Design the bottom cap of a 9 bar air cylinder that stands on a valve's yoke. Heights are from the barrel's lower end, the rest from the rod axis.

- Barrel: 100 mm bore, 106 outside, centred and sealed here.
- Tie rods: four M8 on an 84 mm square, 7.5 kN each.
- Piston: lands at +8 mm. Its underside has a recess 50 mm across, 13 deep.
- Rod: 25 mm, in a pressed-in bush 35 × 20 long. The snap-in seal, 33 × 9, is renewed from below.
- Rod lock nut: 24 mm across flats, rises to −21; the clevis under it, 30 mm wide, to −32.
- Yoke plates: front and rear, tops at −32.3. M8 bolts at −43: ±25 mm on faces 38 deep, ±53 on faces 16.5 deep. They take 7.1 kN.
- Air: G1/2 port on the right.
- Room: 125 mm front to back; height is scarce.
- Light, hosed down, 1,500 a year.

This cap joins barrel, rod, air port and yoke, so its shape is too varied to cut from bar cheaply. At 1,500 a year a steel mould pays. I cast it in A356 to keep it light, then turn, mill and tap the working faces and paint it.

The square is 111 mm wide, inside the 125 allowed. A 99.9 mm spigot, 8 mm high, centres the barrel, carries its O-ring and stops the piston.

To save height, the bush sits in a 46 mm boss that stands 12 mm above the spigot, inside the piston's recess, with 1 mm left above it. A cored ring round the boss leads air from the port under the piston, even when it has landed. Below, a 38 mm well takes in the lock nut and gives access to the seal.

The tie-rod threads are 16 mm deep, twice their diameter. The cap's thread fills about 7/8 of the cylinder that it would shear along: 7,500 / (0.875 × π × 8 × 16) is 21 MPa. Four posts and two lobes under the square are milled to the yoke's two depths.

The model, in CadQuery:

```python
"""Lower cap. The underside of the square is z = 0, and the barrel's lower end is z = 32.

CAP_Z and the bolts' 275 are heights above the valve's pipe axis.
"""

from math import cos, radians, sin, tan
import cadquery as cq

CAST_R = 3
CAP_STOCK = 1.5
WEB_Y = 38
FLANGE_Y = 16.5
HEAD_BOLT = (25, 275)
LOBE_BOLT = (53, 275)
ROD_D = 25
TIE_SQUARE = 84
TIE_D = 8
CAP_Z = 286
CAP_W = 111
CAP_H = 32
CAP_R = 6
CAP_DRAFT = 1
CORE_DRAFT = 3
BLOCK_H = 22
LOBE_X = 62
PORT_D = 20.96
PORT_DEPTH = 14.5
PORT_SEAT = 28
PORT_CORE = (19, 22)
LOBE_ROOT, POST_W, POST_ROOT = 42, 18, 14
SPIGOT_D = 99.9
SPIGOT_H = 8
RIM_D = 84
BARREL_GROOVE = (95.2, 2.5, 6.5)
TIE_IN = 16
CLEVIS_WELL = (38, 21)
WELL_END = (30, 26)
ROD_SEAL = (33, 9)
SEAL_BEAD = (35, 2.5, 4.5)
BUSH = (35, 20)
BUSH_BOSS_D, BUSH_BOSS_H, CAP_FLOOR = 46, 52, 10
CLEAR = {8: 9, 10: 11}
PITCH = {8: 1.25, 10: 1.5, 16: 2}
HEAD_TAP_L = 17
BREAK = 0.5
CAP_X = CAP_W / 2
BUSH_AT, ROD_SEAL_AT = BUSH_BOSS_H - BUSH[1], BUSH_BOSS_H - BUSH[1] - ROD_SEAL[1]
PORT_BOSS_X = LOBE_X  # the lower port's boss is flush with the lobe under it


def pair(x, z):
    return [(x, z), (-x, z)]


def turned(*points):
    """A solid of revolution about z through (diameter, z) points."""
    return (
        cq.Workplane("XZ")
        .polyline([(d / 2, z) for d, z in points])
        .close()
        .revolve(360, (0, 0, 0), (0, 1, 0))
    )


def ring(bore, outside, start, end):
    return turned((bore, start), (outside, start), (outside, end), (bore, end))


def drill_point(d, angle):
    return d / 2 / tan(radians(angle / 2))


def drilling(*steps):
    """A stepped hole down from z = 0. Each step is (diameter, depth) if its floor is flat, or (diameter, depth, point angle)."""
    points, z = [(0, 0)], 0
    for (d, depth, *angle), (after, *_) in zip(steps, [*steps[1:], (0,)]):
        points += [(d, z), (d, -depth)]
        z = -depth - (drill_point(d - after, *angle) if angle else 0)
    return turned(*points, (0, z))


def tapping(d, depth, pitch=None):
    """The steps of a blind thread and of the tap drill under it."""
    pitch = pitch or PITCH[d]
    return (d, depth), (round(d - pitch, 1), depth + 2.5 * pitch, 140)


def spigot():
    """It centres the barrel, and stands on z = 0."""
    root, start, end = BARREL_GROOVE
    return turned(
        (0, 0),
        (SPIGOT_D, 0),
        (SPIGOT_D, start),
        (root, start),
        (root, end),
        (SPIGOT_D, end),
        (SPIGOT_D, SPIGOT_H - BREAK),
        (SPIGOT_D - 2 * BREAK, SPIGOT_H),
        (0, SPIGOT_H),
    )


def cap_square(height=CAP_H):
    plan = cq.Sketch().rect(CAP_W, CAP_W).vertices().fillet(CAP_R)
    return cq.Workplane("XY").placeSketch(plan).extrude(height, taper=CAP_DRAFT)


def head_posts():
    """Four posts for the plates' webs, machined flat where the plates lie."""
    stock = 2 * CAP_STOCK
    plan = (
        cq.Sketch()
        .rarray(2 * HEAD_BOLT[0], WEB_Y + POST_ROOT + stock, 2, 2)
        .rect(POST_W, WEB_Y - POST_ROOT + stock)
        .reset()
        .vertices()
        .fillet(CAST_R / 2)
    )
    roots = cq.selectors.BoxSelector(
        (1 - CAP_X, 1 - CAP_X, -1), (CAP_X - 1, CAP_X - 1, 1), boundingbox=True
    )
    faced = (
        cq.Workplane("XY")
        .rect(2 * (LOBE_ROOT - CAST_R), 2 * WEB_Y)
        .extrude(-BLOCK_H)
    )
    return (
        cq.Workplane("XY")
        .workplane(invert=True)
        .placeSketch(plan)
        .extrude(BLOCK_H, taper=CAP_DRAFT)
        .union(cq.Workplane("XY").box(CAP_W, CAP_W, CAP_FLOOR, centered=(True, True, False)))
        .edges(roots)
        .fillet(CAST_R / 2)
        .intersect(faced)
    )


def head_lobe():
    """A lobe for the plates' flanges, blended into the square on its inner side."""
    draft = radians(CAP_DRAFT)
    lean = BLOCK_H * tan(draft)
    blend = CAST_R / 2 * tan(radians(45 - CAP_DRAFT / 2))
    # no blend where the lobes stand out past the square
    return (
        cq.Workplane("XZ")
        .moveTo(LOBE_X, 0)
        .lineTo(LOBE_X - lean, -BLOCK_H)
        .lineTo(LOBE_ROOT + lean, -BLOCK_H)
        .lineTo(LOBE_ROOT + blend * sin(draft), -blend * cos(draft))
        .tangentArcPoint((LOBE_ROOT - blend, 0), relative=False)
        .close()
        .extrude(FLANGE_Y, both=True)
    )


def lower_cap_room():
    """The cored ring round the bush, which the port opens into."""
    depth = CAP_H + SPIGOT_H - CAP_FLOOR
    lean = 2 * tan(radians(CORE_DRAFT))
    return (
        turned(
            (BUSH_BOSS_D + lean * (BUSH_BOSS_H - CAP_FLOOR), CAP_FLOOR),
            (RIM_D - lean * depth, CAP_FLOOR),
            (RIM_D + lean * (BUSH_BOSS_H - CAP_FLOOR - depth), BUSH_BOSS_H),
            (BUSH_BOSS_D, BUSH_BOSS_H),
        )
        .faces("<Z")
        .edges("%CIRCLE")
        .fillet(CAST_R)
    )


def port_boss(face_x=PORT_BOSS_X):
    r, z = PORT_SEAT / 2, CAP_H / 2
    foot = r + z * tan(radians(2 * CAP_DRAFT))
    return (
        cq.Workplane("YZ", origin=(LOBE_ROOT, 0, 0))
        .moveTo(-foot, 0)
        .lineTo(foot, 0)
        .lineTo(r, z)
        .threePointArc((0, z + r), (-r, z))
        .close()
        .extrude(face_x - LOBE_ROOT)
    )


def clevis_well():
    """Its conical end leads the rod seal in."""
    d, depth = CLEVIS_WELL
    return turned(
        (0, 0),
        (d, 0),
        (d - 2 * depth * tan(radians(CORE_DRAFT)), depth),
        WELL_END,
        (0, WELL_END[1]),
    )


lobe = head_lobe()
cap = (
    cap_square()
    .union(head_posts())
    .union(lobe)
    .union(lobe.rotate((0, 0, 0), (0, 0, 1), 180))
    .union(port_boss())
    .union(spigot().translate((0, 0, CAP_H)))
    .union(
        cq.Workplane("XY", origin=(0, 0, CAP_H))
        .circle(RIM_D / 2 - CAST_R)
        .extrude(BUSH_BOSS_H - CAP_H)
    )
)

tie_tap = drilling(*tapping(TIE_D, TIE_IN)).val()
cap = cap.cut(
    cq.Workplane("XY", origin=(0, 0, CAP_H))
    .rarray(TIE_SQUARE, TIE_SQUARE, 2, 2)
    .eachpoint(lambda loc: tie_tap.moved(loc), True)
)

cap = cap.cut(lower_cap_room()).cut(clevis_well())
cap = cap.cut(
    turned(
        (0, 0),
        (ROD_SEAL[0], 0),
        (ROD_SEAL[0], BUSH_AT),
        (BUSH[0], BUSH_AT),
        (BUSH[0], BUSH_BOSS_H - BREAK),
        (BUSH[0] + 2 * BREAK, BUSH_BOSS_H),
        (0, BUSH_BOSS_H),
    )
)
# the rod seal snaps into this groove from outside
cap = cap.cut(ring(ROD_D, *SEAL_BEAD).translate((0, 0, ROD_SEAL_AT)))

cap = cap.cut(
    drilling((PORT_D, PORT_DEPTH), (*PORT_CORE, 140))
    .rotate((0, 0, 0), (0, 1, 0), 90)
    .translate((PORT_BOSS_X, 0, CAP_H / 2))
)

cap = cap.cut(
    cq.Workplane("XZ")
    .pushPoints(pair(LOBE_BOLT[0], LOBE_BOLT[1] - CAP_Z))
    .circle(CLEAR[8] / 2)
    .extrude(FLANGE_Y, both=True)
)

head_tap = drilling(*tapping(8, HEAD_TAP_L)).val()
head_taps = (
    cq.Workplane("XZ", origin=(0, -WEB_Y, 0))
    .pushPoints(pair(HEAD_BOLT[0], HEAD_BOLT[1] - CAP_Z))
    .eachpoint(lambda loc: head_tap.moved(loc), True)
)
for side in (0, 180):
    cap = cap.cut(head_taps.rotate((0, 0, 0), (0, 0, 1), side))

result = cap
```
